- Front half of a clamp joining two glass panes at a doorway corner; it also carries the door's top pivot. 20,000 a year.
- Datum: x from the outside of the cover at the arm's free end, y from the outside of its 218 mm edge towards the door, z = 0 on the casting's glass side, positive outward.
- Cover: L of 218 × 110, arm 53, leg 50, sheet 0.8, inner face at z 9. Foam pads, 8 mm square and 1 mm when squeezed, at (25, 26), (193, 26), (209, 102).
- Cover plungers 4 × 10.7, collars 4.6 × 0.9, at z 4.25, central in the three outer ends.
- M6 clamp screws, 6 kN: arriving at (17, 16), (108, 15), (204, 89); entering, countersunk, at (204, 16). Bush bores 15.2.
- Pivot carrier: rests at z −9.8, M6 screws at (79, 41), (137, 41). Hub 26 wide, y 31.5 to 50.5, reaches z 3.7, travels 16 about x 108. Carries 360 N at y 64.5.
- Overpanel cut-out: floor y 25, 33° flank from (66, 25).

The casting has to be a stiff clamp plate and a seat for the pivot at once. Die-cast A380 gives both in one light piece, and 20,000 a year pays for the die.

The plate is 8.5 mm deep and stands 0.4 mm inside the cover's flange. Cells cored from the cover side leave a 5 mm web and 3 mm ribs, with solid lands round the screws. Bosses 13 mm across leave 1.1 mm of play in the bushes.

A block 9.8 mm high fills the glass cut-out with 2 mm to spare and puts the carrier's seat at the right depth. It is cored from the cover side down to a 3.5 mm floor. Its pocket is 44.4 mm wide at the floor, which gives the travelling hub 1.2 mm at each end, and leaves 3.5 mm of metal in front.

Outer walls have 2° of draft, the pocket 3°. Threads, countersink and plunger holes are machined afterwards in a jig, and the carrier's seat is masked from the powder coat.

The model, in CadQuery:

```python
"""Body."""

import cadquery as cq
from math import radians, tan

LENGTH, HEIGHT = 218, 110
ARM, LEG = 53, 50
LEG_X = LENGTH - LEG  # the sidelight's edge
CORNER_R = 3.5
CROOK_R = 5
SHEET = 0.8
SLEEVE_D = 4
SLEEVE_DRILL = 12
COLLAR_T = 0.9
COLLAR_HOLE = 4.7
SLOT = 9.6  # shut on the bushes, so that the thinnest glass squeezes the gaskets
GASKET = 1
LAYERS = 2
PLATE = 8.5
FACE_Y = SLOT / 2 + LAYERS * GASKET
PIVOT_FAR = 65  # from the sidelight's edge
PIVOT_NEAR, PIVOT_SPARE = 55, 3
MID_X = LEG_X - (PIVOT_FAR + PIVOT_NEAR) / 2
TRAVEL = PIVOT_FAR - PIVOT_NEAR + 2 * PIVOT_SPARE
BAR_TOP = ARM - 2.5
BAR_Y = 3
HUB_W = 26
BAR_H = 19
BAR_R = 2
LOCK_D = 6
LOCK_SPAN = 58
BAR_FOOT = BAR_TOP - BAR_H
LOCKS = [(MID_X + side * LOCK_SPAN / 2, BAR_TOP - BAR_H / 2) for side in (-1, 1)]
HOLE_UP, HOLE_IN, HOLE_SPAN, HOLE_END = 37, 36, 73, 17  # from the panes' edges, between holes, from the arm's end
NOTCH_UP = 38  # the screw by the pivot passes through a round notch, 20 wide, in the overpanel's cut-out
AT_ARM = (HOLE_END, ARM - HOLE_UP)
AT_CORNER = (LEG_X + HOLE_IN, ARM - HOLE_UP)
AT_LEG = (LEG_X + HOLE_IN, ARM - HOLE_UP + HOLE_SPAN)
AT_PIVOT = (MID_X, ARM - NOTCH_UP)
FROM_REAR, FROM_FRONT = [AT_ARM, AT_PIVOT, AT_LEG], [AT_CORNER]
CLAMP_D = 6
CLAMP_HOLE = 6.6
SINK_D = 14
BOSS_D, BOSS_H = 13, 5  # on both castings; they carry the gaskets and bushes, and never meet
INSET = SHEET + 0.4
PLATE_CROOK_R = 2
WEB, WALL, RIB, CELL_R, ROOT_R = 5, 3.5, 3, 2.5, 0.8
DRAFT, DEEP_DRAFT, CELL_DRAFT = 2, 3, 5
BLOCK_X = 30
BLOCK_FOOT = 27
BLOCK_SLOPE = 33
BLOCK_R = 6
BLOCK_END, BLOCK_TOP, BLOCK_H = LEG_X - CROOK_R, ARM - INSET - 1, FACE_Y + BAR_Y
POCKET_FLOOR = 5
CARRIER_ROOM = 1.2
END_CELLS = [(5, 41, 32, 48, 2), (31, 88, 5, 26, 3), (128, 185, 5, 26, 3), (165, 202, 32, 48, 2),
             (173, 202, 51, 74, 2), (173, 189, 77, 105, 1)]
BLOCK_CELLS = [(30, 73, 38.5, 48, 1), (30, 82, 30, 35.5, 1), (134, 160, 30, 35.5, 1), (143, 160, 38.5, 48, 1)]
PAD_W = 8
PAD_SEAT = 0.5
PADS = [(25, 26), (193, 26), (209, 102)]
STUDS = [cq.Plane(origin=(0, ARM / 2, PLATE / 2), normal=(-1, 0, 0)),
         cq.Plane(origin=(LENGTH, ARM / 2, PLATE / 2), normal=(1, 0, 0)),
         cq.Plane(origin=(LEG_X + LEG / 2, HEIGHT, PLATE / 2), normal=(0, 1, 0))]
COVER_SIDE = cq.Workplane("XY", origin=(0, 0, PLATE))


def outline(inset, crook):
    """The L, set in from the outside of the covers."""
    low, right, top, arm, leg = inset, LENGTH - inset, HEIGHT - inset, ARM - inset, LEG_X + inset
    return (
        cq.Sketch()
        .polygon([(low, low), (right, low), (right, top), (leg, top), (leg, arm), (low, arm), (low, low)])
        .vertices("<X or >X or >Y").fillet(CORNER_R - inset)
        .reset()
        .vertices(cq.selectors.NearestToPointSelector((leg, arm, 0))).fillet(crook)
        .reset()
    )


def block_plan(grow=0):
    """The outline of the body's block, which fills the overpanel's cut-out."""
    heel = BLOCK_X + (BLOCK_TOP - BLOCK_FOOT) / tan(radians(BLOCK_SLOPE))
    points = [(BLOCK_X, BLOCK_TOP), (heel, BLOCK_FOOT), (BLOCK_END, BLOCK_FOOT), (BLOCK_END, BLOCK_TOP)]
    plan = cq.Wire.makePolygon([cq.Vector(x, y, 0) for x, y in points], close=True)
    return plan.offset2D(grow, "intersection")[0] if grow else plan


def cells(rows, border, mode, depth, draft):
    """The hollows that the die sinks from the cover side, with ribs between them."""
    plan = cq.Sketch()
    for left, right, bottom, top, count in rows:
        pitch = (right - left + RIB) / count
        width = pitch - RIB
        centres = [(left + width / 2 + i * pitch, (bottom + top) / 2) for i in range(count)]
        plan = plan.push(centres).rect(width, top - bottom).reset()
    plan = plan.face(border, mode=mode).reset().vertices().fillet(CELL_R).reset()
    return (
        cq.Workplane("XY", origin=(0, 0, PLATE))
        .placeSketch(plan)
        .extrude(-depth, taper=draft)
        .faces("<Z").edges().fillet(ROOT_R)
    )


def hub_pocket():
    """The room in the block in which the carrier's hub travels."""
    plan = cq.Sketch().rect(HUB_W + TRAVEL + 2 * CARRIER_ROOM, 2 * BAR_H).vertices().fillet(BAR_R).reset()
    return (
        cq.Workplane("XY", origin=(MID_X, BAR_FOOT - CARRIER_ROOM + BAR_H, POCKET_FLOOR))
        .placeSketch(plan)
        .extrude(-POCKET_FLOOR - 2 * FACE_Y, taper=-DEEP_DRAFT)
        .faces(">Z").edges().fillet(ROOT_R)
    )


def clamp_plate(tapped, sunk, block):
    """The plate with its block, seats for the pads, bosses with threads or behind countersinks, stud holes."""
    seat = PAD_W + 2 * PAD_SEAT
    seats = (
        cq.Workplane("XY", origin=(0, 0, PLATE))
        .placeSketch(cq.Sketch().push(PADS).rect(seat, seat).reset().vertices().fillet(CELL_R).reset())
        .extrude(-PAD_SEAT, taper=CELL_DRAFT)
    )
    bosses = (
        cq.Workplane("XY")
        .pushPoints(tapped + sunk)
        .circle(BOSS_D / 2)
        .extrude(-BOSS_H, taper=DRAFT)
        .faces("<Z").edges().fillet(ROOT_R)
    )
    plate = (
        cq.Workplane("XY")
        .placeSketch(outline(INSET, PLATE_CROOK_R))
        .extrude(PLATE, taper=DRAFT)
        .faces(">Z").edges().fillet(ROOT_R)
        .cut(seats)
        .union(bosses)
        .union(cq.Workplane("XY").placeSketch(block).extrude(-BLOCK_H, taper=DRAFT))
    )
    glass_side = plate.faces("|Z").filter(lambda face: abs(face.Center().z) < 1).val()
    roots = [edge for wire in glass_side.innerWires() for edge in wire.Edges()]
    plate = (
        plate.newObject(roots).fillet(ROOT_R)
        .copyWorkplane(COVER_SIDE)
        .pushPoints(tapped).hole(CLAMP_D)
        .pushPoints(sunk).cskHole(CLAMP_HOLE, SINK_D, 90)
    )
    for stud in STUDS:
        plate = (
            plate.copyWorkplane(cq.Workplane(stud))
            .pushPoints([(0, 0)])
            .cboreHole(SLEEVE_D, COLLAR_HOLE, INSET + COLLAR_T, INSET + SLEEVE_DRILL)
        )
    return plate


block = (
    cq.Sketch()
    .face(block_plan())
    .vertices("<Y").fillet(BLOCK_R)
    .reset()
    .vertices(">Y").fillet(CELL_R)
    .reset()
)
body = (
    clamp_plate(FROM_REAR, FROM_FRONT, block)
    .cut(hub_pocket())
    .cut(cells(END_CELLS, block_plan(), "s", PLATE - WEB, CELL_DRAFT))
    .cut(cells(BLOCK_CELLS, block_plan(-RIB), "i", PLATE + BLOCK_H - WALL, DEEP_DRAFT))
    .copyWorkplane(COVER_SIDE)
    .pushPoints(LOCKS).hole(LOCK_D)
)

result = body
```
